A quadcopter's rotor must turn at up to 7,500 rpm from a motor running at 40,900 rpm, with 9 N mm at the rotor. Design the wheel on the rotor shaft. The acetal pinion has 11 teeth of module 0.3, 20 degrees, with a profile shift of +0.3; it spans z = -8.1 to -5.6 mm and its axis is 10.7 mm from the rotor's. The wheel goes on a knurled steel seat of 2.2 mm, between the shaft's head at z = -9.2 and a bronze bush that begins at z = -5.6, and it passes the lift of 0.65 N to that bush. The housing leaves 10 mm of radius. It runs dry, in quantities of 200,000 a year.

Speed and centre distance together fix the teeth: 60 of module 0.3 give 5.45 to 1 and a nominal distance of 10.65 mm, which leaves 0.05 mm for moulding errors. A shift of -0.3 answers the pinion's.

I mould the wheel in nylon, a quiet partner for acetal without grease. The teeth carry 9 N mm / 9 mm = 1 N. On a 2 mm face that is roughly 1 / (2 x 0.3 x 0.4) = 4 MPa at the root, so the face need not be wider. It lies within the pinion's 2.5 mm, with 0.2 mm to spare below and 0.3 mm above.

Inside the rim the web is thinned to 1 mm and opened by six windows, which saves mass and keeps sections even. The hub is longer than the teeth, 3.5 mm, and bored 2.16 mm for a press on the knurl. It fills the space from the shaft's head to 0.1 mm below the bush, and its end takes the lift.

The model, in build123d:

```python
"""Main gear. Spoked wheel."""

import math
from build123d import *

MODULE = 0.3
GEAR_TEETH = 60
SHIFT = 0.3
BACKLASH = 0.03
GEAR_W, GEAR_Z, GEAR_RIM, GEAR_HUB_D, GEAR_HUB = 2, -7.9, 7.4, 4.4, (-9.2, -5.7)
SHAFT_SEAT_D = 2.2


def polar(radius, angle):
    return radius * math.cos(math.radians(angle)), radius * math.sin(math.radians(angle))


def outline(points, inset=0, radius=0):
    """A flat face through the corners, drawn in by inset, its corners rounded."""
    corners = [Vector(*p) for p in points]
    if sum(a.cross(b).Z for a, b in zip(corners, corners[1:] + corners[:1])) < 0:
        corners.reverse()
    inward = [Vector(0, 0, 1).cross(b - a).normalized() for a, b in zip(corners, corners[1:] + corners[:1])]
    corners = [p + (m + n) * (inset / (1 + m.dot(n))) for p, m, n in zip(corners, inward[-1:] + inward[:-1], inward)]
    with BuildSketch() as sketch:
        Polygon(*corners, align=None)
        if radius:
            fillet(sketch.vertices(), radius)
    return sketch.face()


def post(x, y, z0, z1, d, taper=0):
    """A round post or hole of diameter d at z0, narrowing toward z1 by the taper."""
    height, end = abs(z1 - z0), Plane((x, y, z0), z_dir=(0, 0, z1 - z0))
    if taper:
        return Solid.make_cone(d / 2, d / 2 - height * math.tan(math.radians(taper)), height, end)
    return Solid.make_cylinder(d / 2, height, end)


def gear_outline(teeth, shift):
    """Involute teeth of 20 degrees, the first on +X."""
    pitch = MODULE * teeth / 2
    base, tip, root = pitch * math.cos(math.radians(20)), pitch + MODULE * (1 + shift), pitch - MODULE * (1.25 - shift)
    involute = lambda r: math.sqrt((r / base) ** 2 - 1) - math.acos(base / r)
    thick = MODULE * (math.pi / 2 + 2 * shift * math.tan(math.radians(20))) - BACKLASH
    half = lambda r: math.degrees(thick / 2 / pitch + involute(pitch) - involute(max(r, base)))
    radii = (root, (root + tip) / 2, tip)
    with BuildSketch() as wheel:
        with BuildLine():
            for k in range(teeth):
                at = 360 * k / teeth
                ThreePointArc(*[polar(r, at - half(r)) for r in radii])
                Line(polar(tip, at - half(tip)), polar(tip, at + half(tip)))
                ThreePointArc(*[polar(r, at + half(r)) for r in radii[::-1]])
                Line(polar(root, at + half(root)), polar(root, at + 360 / teeth - half(root)))
        make_face()
    return wheel.face()


with BuildPart() as gear:
    extrude(Plane.XY.offset(GEAR_Z) * gear_outline(GEAR_TEETH, -SHIFT), GEAR_W)
    for z in (GEAR_Z, GEAR_Z + GEAR_W - 0.5):
        add(post(0, 0, z, z + 0.5, 2 * GEAR_RIM), mode=Mode.SUBTRACT)
    with BuildSketch(Plane.XY.offset(GEAR_Z)):
        with PolarLocations(0, 6):
            add(outline([(3.2, -1), (GEAR_RIM - 1, -2.6), (GEAR_RIM - 1, 2.6), (3.2, 1)], radius=0.6))
    extrude(amount=GEAR_W, mode=Mode.SUBTRACT)
    add(post(0, 0, *GEAR_HUB, GEAR_HUB_D))
    Hole(SHAFT_SEAT_D / 2 - 0.02)

result = gear.part
```
